Treated air leaves a service robot through an opening in its head. This part links that opening to the air hose and keeps fingers out.

Datum: centre of the opening on the head's outer face; distances run straight back.
- The opening is an ellipse 52 mm wide and 40 mm high, in a 3 mm wall whose top leans back 11°.
- A panel with a 54 mm round hole on the axis leans like that wall and starts 10 mm back on the axis, 5 mm back at the foot of the hole. The head is screwed to it beforehand.
- A silicone hose, 50 mm bore, starts 23 mm back. The fixed duct inside it ends 47 mm back.
- Head and panel go on together after the hose, straight back and out of sight, up to 2 mm off centre. Nobody can reach the hose then.
- Flow 40 m³/h; no gap over 8 mm at the mouth.
- 50 a year, indoors, near disinfectant mist.

The hose has to be found blind and then hold by itself. The spigot is 51.2 mm across, so it stretches the 50 mm hose and needs no clip. Its last 8 mm taper to 45.2 mm, which forgives 2.4 mm of offset. It ends 41 mm back, 6 mm short of the fixed duct.

At the front, an elliptical tube fills the opening with 0.2 mm of play all round. A 1.9 mm flange, tilted 11°, is bonded behind the head's wall. Between 10 and 20 mm back the ellipse blends into the round. It stays under 52 mm wide there and passes the panel's 54 mm hole.

Six upright vanes, 1 mm thick at 7 mm pitch, leave gaps of little more than 6 mm. They sit behind the face. Walls are 1.5 mm, and 1.3 mm where the blend is steepest. Blend, tilted flange and vanes in one piece call for printing, here in PA12.

CAD program (FreeCAD, mm):

```python
"""Outlet. Black mouth of the air path, with vanes, and the spigot for the hose.

The origin is the brief's datum; y points up and z forward, so what lies back has a negative z."""

import math
import FreeCAD as App
import Part
from FreeCAD import Vector

HEIGHT = 952
PRINT_PLAY = 0.4
TOP_FALL, CROWN, CREST_R = 2, 14, 24
RAKE = 11
DISH = 14
FACET = 10
OUTLET_Z, OUTLET_W, OUTLET_H = 873, 52, 40
HEAD_WALL = 3
HOSE_BORE = 50
HOSE_GAP = 6
HOSE_LEAD_IN = (8, 3)
HOSE_GRIP = 1.2


def sin(degrees):
    return math.sin(math.radians(degrees))


def cos(degrees):
    return math.cos(math.radians(degrees))


def tan(degrees):
    return math.tan(math.radians(degrees))


def rod(d, z0, z1):
    """Feature: a cylinder on the z axis."""
    return Part.makeCylinder(d / 2, abs(z1 - z0), Vector(0, 0, min(z0, z1)))


CREST = Vector(-CROWN, HEIGHT - CROWN * tan(TOP_FALL), 0) + Vector(sin(TOP_FALL), -cos(TOP_FALL), 0) * CREST_R


def rake_y(z, depth=0):
    """The robot's y of the leaning wall at that height, so deep behind the edge of the shell round it; y = 0 lies midway between spigot and fixed duct."""
    return CREST.x - (CREST_R - depth) / cos(RAKE) - (CREST.y - z) * tan(RAKE)


OUTLET_Y = rake_y(OUTLET_Z, DISH - FACET)

wall, end = 1.5, OUTLET_Y + HOSE_GAP / 2
w, h, r = (OUTLET_W - PRINT_PLAY) / 2, (OUTLET_H - PRINT_PLAY) / 2, (HOSE_BORE + HOSE_GRIP) / 2


def ellipse(a, b, z):
    """A wire across the z axis."""
    return Part.Wire(Part.Ellipse(Vector(0, 0, z), a, b).toShape())


def facet_slab(z0, z1):
    """A wide slab parallel to the facet, from z0 to z1 in front of it."""
    slab = Part.makeBox(100, 100, z1 - z0, Vector(-50, -50, z0))
    return slab.rotated(Vector(0, 0, 0), Vector(1, 0, 0), -RAKE)


def duct(less):
    """The solid air path from the mouth to the hose, smaller by less all round."""
    mouth = ellipse(w - less, h - less, -10)
    hose = Part.Wire(Part.Circle(Vector(0, 0, -20), Vector(0, 0, 1), r - less).toShape())
    tube = Part.Face(mouth).extrude(Vector(0, 0, 20))
    transition = Part.makeLoft([mouth, hose], True)
    spigot = rod(2 * (r - less), end + HOSE_LEAD_IN[0], -20)
    # this cone finds the hose as the head goes on
    lead_in = Part.makeCone(r - less - HOSE_LEAD_IN[1], r - less, HOSE_LEAD_IN[0], Vector(0, 0, end))
    return tube.multiFuse([transition, spigot, lead_in])


# flange, bonded behind the facet
rim = Part.Face(ellipse(w + 3, h + 3, 0))
flange = rim.extrude(Vector(0, 0, 10)).fuse(rim.extrude(Vector(0, 0, -10)))
flange = flange.common(facet_slab(-HEAD_WALL - 2, -HEAD_WALL - 0.1))

outlet = flange.fuse(duct(0)).cut(duct(wall))

# finger guard
core = Part.Face(ellipse(w - wall / 2, h - wall / 2, -9.5)).extrude(Vector(0, 0, 4))
vanes = []
for i in range(6):
    x = 7 * (i - 2.5)
    vane = Part.makeBox(1, OUTLET_H, 4, Vector(x - 0.5, -OUTLET_H / 2, -9.5))
    vanes.append(vane.common(core))
outlet = outlet.multiFuse(vanes)

outlet = outlet.cut(facet_slab(0, 50))

result = outlet.removeSplitter()
Part.show(result)
```
